Wheel axles of a sewer crawler leave the hull at four places, and each needs a removable housing for its bearing and seals: 240 a year. It must keep out water to IP67 and grit.

Measure outward from the wall's inner face. The wall is 8 mm thick with a 24 mm bore, chamfered outside, and has three M3 threads on a 31 mm circle. The axle is 10 mm. The bearing is 19 x 5 mm and lies flush with the inner face. Outside it go a 17 x 4 mm lip seal and a 14 x 3 mm grit seal.

The turning wheel hub starts at 11.6 mm. It has a recess 19 mm across, down to 13 mm, and the tyre leaves 57 mm free around. A jammed wheel loads the bearing with 360 N. Seals are changed with hand tools.

Bearing and seals must share one axis, so their three seats are turned in one chucking, with the spigot that centres them in the wall. The material is anodised 6061. Under 360 N the bearing presses on its seat with only 360/(19 × 5) = 3.8 MPa.

The seats step down outward: 19, 17 and 14 mm. Bearing and lip seal go in from inside, the grit seal from outside, and grease fills the room between the seals.

An O-ring groove in the spigot seals the wall. It lies mostly over the smaller seal seat, so at least 1.35 mm of metal remains under it.

The flange is 39 mm across and 3 mm thick, with countersunk screws because the hub turns 0.6 mm away. An 18 mm nose reaches into the hub's recess with 0.5 mm of gap all round, a labyrinth against grit. A chamfer behind the flange's rim takes a blade to pry the carrier out.

The part in FreeCAD (millimetres):

```python
"""Bearing carrier."""

import math
import FreeCAD as App
import Part
from FreeCAD import Vector


def bolt_circle(d, angles):
    return [(d / 2 * math.cos(math.radians(a)), d / 2 * math.sin(math.radians(a))) for a in angles]


CLEAR = {2: 2.4, 2.5: 2.9, 3: 3.4, 4: 4.5}
SINK = {3: 6.8, 4: 9}  # for ISO 10642 heads
GROOVE_W = 2
GROOVE_DEEP = 1.15
LEAD_IN, EDGE = 0.5, 0.3  # chamfers
BODY_W = 70
ROOM_W = 54
BEARING_D = 19
BEARING_W = 5
BEARING_PRESS = 0.01
SEAL_D, SEAL_W, SEAL_Z = 17, 4, 5.3  # 10 x 17 x 4 lip seal
GRIT_SEAL_D = 14
CARRIER_D, CARRIER_FLANGE, CARRIER_T, CARRIER_PRY = 24, 39, 3, 0.8
CARRIER_NOSE = 18
CARRIER_L = 12.5
WALL = (BODY_W - ROOM_W) / 2
CARRIER_SEAL_Z = 5.5
CARRIER_SCREWS = bolt_circle(31, (90, 210, 330))


def half_section(points):
    """A closed outline of (radius, z) corners, to be revolved about Z."""
    corners = [Vector(r, 0, z) for r, z in points]
    return Part.Face(Part.makePolygon(corners + corners[:1]))


def carrier_outside():
    """(radius, z) from the inner end to the nose; a blade goes into the flange's chamfer to pry it out."""
    r, root, flange = CARRIER_D / 2 - 0.02, CARRIER_D / 2 - GROOVE_DEEP, CARRIER_FLANGE / 2
    low, high = CARRIER_SEAL_Z - GROOVE_W / 2, CARRIER_SEAL_Z + GROOVE_W / 2
    return [(r - LEAD_IN, 0), (r, LEAD_IN), (r, low), (root, low), (root, high), (r, high), (r, WALL), (flange - CARRIER_PRY, WALL),
            (flange, WALL + CARRIER_PRY), (flange, WALL + CARRIER_T), (CARRIER_NOSE / 2, WALL + CARRIER_T), (CARRIER_NOSE / 2, CARRIER_L)]


def carrier_inside():
    r, seal, grit, step = (BEARING_D - BEARING_PRESS) / 2, SEAL_D / 2, GRIT_SEAL_D / 2, SEAL_Z + SEAL_W
    return [(r + EDGE, 0), (r, EDGE), (r, BEARING_W), (seal + EDGE, BEARING_W), (seal, BEARING_W + 2 * EDGE), (seal, step), (grit, step),
            (grit, CARRIER_L - EDGE), (grit + EDGE, CARRIER_L)]


carrier = half_section(carrier_outside() + carrier_inside()[::-1]).revolve(Vector(0, 0, 0), Vector(0, 0, 1), 360)
for x, y in CARRIER_SCREWS:
    carrier = carrier.cut(Part.makeCylinder(CLEAR[3] / 2, CARRIER_T, Vector(x, y, WALL)))
    # a 90 degree countersink is as deep as its radius
    sink = SINK[3] / 2
    carrier = carrier.cut(Part.makeCone(0, sink, sink, Vector(x, y, WALL + CARRIER_T - sink)))

result = carrier
Part.show(result)
```
